Close the open side of a robot's forearm, and let a tool mount be clamped through the closure. 40 a year, outdoors, IP65.

Origin at the elbow axis, x towards the wrist. The rim has a radius of 57 mm round the origin and 42 round (562, 20). Between them, necks at x = 200 and 512 run from y = −8 to 48, with hollow arcs of 100 and 30 mm radius. Its M3 threads are at (0, ±53.5), (−53.5, 0), (85, −32), (170, −9), (205, 44.5), (100, 49), (425 and 500, −4.5 and 44.5), (581.3, −13.3) and (581.3, 53.3).

The rim's seal lies in a 0.8 mm step. A solid block inside stands level with the top of that step. The mount is pulled onto it by an M12 bolt at (274, 20) and an M6 screw at (311.9, 22.6). An M16 panel socket sits at (347.8, 25).

The tool mount must be clamped metal to metal, or it would creep on the seal and lose its aim. A flat plate does this: it rests on the solid block, while the rim's seal is squeezed in its own step.

I use 3 mm 6061-T6. Under the mount the plate is only pressed between two faces, so it needs no ribs, and it is stiff enough to carry the panel socket.

The outline follows the rim and is cut by laser. The thirteen 3.4 mm holes along the edge are drilled in a jig. The M12 bolt gets 13 mm, the M6 screw 6.6 and the socket 16.5.

A cross of two 52 × 14 mm slots, 1 mm deep, is milled into the outside at the elbow.

The part in FreeCAD (millimetres):

```python
"""Forearm cover. Z runs outward along the elbow axis from the upper arm's middle plane, so the inner face lies at z = 66."""

import math
import FreeCAD as App
import Part
from FreeCAD import Vector


def polar(radius, angle, at=(0, 0)):
    return (at[0] + radius * math.cos(math.radians(angle)), at[1] + radius * math.sin(math.radians(angle)))


def grid(us, vs, at=(0, 0)):
    return [(at[0] + u, at[1] + v) for u in us for v in vs]


CLEAR = {3: 3.4, 4: 4.5, 5: 5.5, 6: 6.6, 8: 9, 10: 11, 16: 16.5, 20: 20.5}
WRIST_AT = (562, 20)
FOREARM_PITCH = -2.5
MOUNT_PITCH = 1.4
ELBOW_CROSS = (26, 14)
FOREARM_OUT = 66
FOREARM_COVER = 69
FOREARM_OUTLINE = [(0, 0, 57), (200, -108, -100), (512, -38, -30), (*WRIST_AT, 42), (512, 78, -30), (200, 148, -100)]
FOREARM_SCREWS = [polar(53.5, a) for a in (90, 180, 270)] + [(85, -32), (170, -9), (205, 44.5), (100, 49)] + grid((425, 500), (-4.5, 44.5)) + [polar(38.5, a, WRIST_AT) for a in (-60, 60)]
MOUNT_BOLT = (274, 20)
MOUNT_LOCK = [(38, 0)]
SIGHT_SOCKET = [(74, 0)]


def closed(arcs):
    """A face bounded by three-point arcs and the lines between them."""
    arcs = [[Vector(*p, 0) for p in arc] for arc in arcs]
    edges = []
    for here, after in zip(arcs, [*arcs[1:], arcs[0]]):
        edges.append(Part.Arc(*here).toShape())
        edges.append(Part.LineSegment(here[-1], after[0]).toShape())
    return Part.Face(Part.Wire(edges))


def wraps(circles):
    """Where a taut band meets each circle (u, v, radius), and how far it turns there; a negative radius lies outside the band."""
    normals = [math.degrees(math.atan2(b[1] - a[1], b[0] - a[0]) - math.acos((a[2] - b[2]) / math.dist(a[:2], b[:2])))
               for a, b in zip(circles, [*circles[1:], circles[0]])]
    return [(on, (off - on) % 360 if c[2] > 0 else -((on - off) % 360)) for c, on, off in zip(circles, [normals[-1], *normals], normals)]


def around(circles):
    """The face inside a band that runs anticlockwise round the circles."""
    return closed([[polar(c[2], on + turn * k / 2, c) for k in range(3)] for c, (on, turn) in zip(circles, wraps(circles))])


def slot(a, b, width):
    return around([(*a, width / 2), (*b, width / 2)])


def pad(face, start, end):
    return face.translated(Vector(0, 0, start)).extrude(Vector(0, 0, end - start))


def boss(diameter, start, end, at):
    return [Part.makeCylinder(diameter / 2, end - start, Vector(*p, start)) for p in at]


def plan(places, points):
    """Where points of these places lie, seen from above."""
    return [tuple(place.multVec(Vector(*p, 0)))[:2] for place in places for p in points]


mount = App.Placement(Vector(*MOUNT_BOLT, 0), App.Rotation(Vector(0, 0, 1), MOUNT_PITCH - FOREARM_PITCH))

piece = pad(around(FOREARM_OUTLINE), FOREARM_OUT, FOREARM_COVER)
holes = boss(CLEAR[3], FOREARM_OUT, FOREARM_COVER, FOREARM_SCREWS)
holes += boss(13, FOREARM_OUT, FOREARM_COVER, [MOUNT_BOLT])
holes += boss(CLEAR[6], FOREARM_OUT, FOREARM_COVER, plan([mount], MOUNT_LOCK))
holes += boss(CLEAR[16], FOREARM_OUT, FOREARM_COVER, plan([mount], SIGHT_SOCKET))
piece = piece.cut(holes)

reach = ELBOW_CROSS[0] - ELBOW_CROSS[1] / 2
for end in ((reach, 0), (0, reach)):
    bar = slot((-end[0], -end[1]), end, ELBOW_CROSS[1])
    piece = piece.cut(pad(bar, FOREARM_COVER - 1, FOREARM_COVER))

result = piece.removeSplitter()
Part.show(result)
```
